Two parallel beams carry the lifting column of a palletizing robot along the middle of its floor frame. We need 400 beams a year. Take the front end, the beam's centre line and its underside as datum. End plates close the frame at 0 and 1,577 mm. A 12 mm deck plate lies on top, 100 mm up, and the column stands on it, centred 892 mm from the front. The beams' centre lines are 170 mm apart. Cross members 60 mm square meet the outer side, flush with the top, near both ends and in the middle. A sensor cable crosses the beam 327 mm from the front and 40 mm up. When the arm stops abruptly to one side, its 1,450 N·m and half of the 2 kN weight press one beam down with 9.5 kN. The frame stands indoors.

I treat the beam as resting on its end plates only. Then 9.5 kN at 892 mm of 1,577 gives 3.7 kN·m. A 100 × 40 × 4 mm box section in S235 carries that at about 160 N/mm², before the cross members and outer frame take any share. Standing it on edge puts the depth where the load bends it, and the closed section also resists twist from the cross members.

Stock tube needs only a square saw cut at 1,577 mm, and its flat sides suit the welds to deck plate and cross members. The one machined feature is a 22 mm hole through both side walls for the cable. It lies 10 mm below mid-height, where bending stress is low, and well forward of the column. It is drilled in a jig before welding. Powder coating follows once the frame is welded.

The part in CadQuery (millimetres):

```python
"""Centre beam, along y. The origin lies on its centre line at half length and mid-height: the front end is at y = -788.5, the underside at z = -50."""

import cadquery as cq

TUBE_R = 8  # outer corners of the box sections
BASE_FRONT = -287
BASE_REAR = 1290
BASE_LOW = 48
FRAME_TOP = 148
BEAM_W = 40
BASE_MID, BASE_HALF = (BASE_FRONT + BASE_REAR) / 2, (BASE_REAR - BASE_FRONT) / 2
SENSOR_Y, SENSOR_Z = 40, 88


def box_tube(w, h, wall, length):
    outside = cq.Workplane("XY").box(w, length, h).edges("|Y").fillet(TUBE_R)
    inside = (
        cq.Workplane("XY")
        .box(w - 2 * wall, length, h - 2 * wall)
        .edges("|Y")
        .fillet(TUBE_R - wall)
    )
    return outside.cut(inside)


sensor_bore = (
    cq.Workplane("YZ")
    .center(SENSOR_Y - BASE_MID, SENSOR_Z - (FRAME_TOP + BASE_LOW) / 2)
    .circle(22 / 2)
    .extrude(BEAM_W, both=True)
)

beam = box_tube(BEAM_W, FRAME_TOP - BASE_LOW, 4, 2 * BASE_HALF).cut(sensor_bore)

result = beam
```
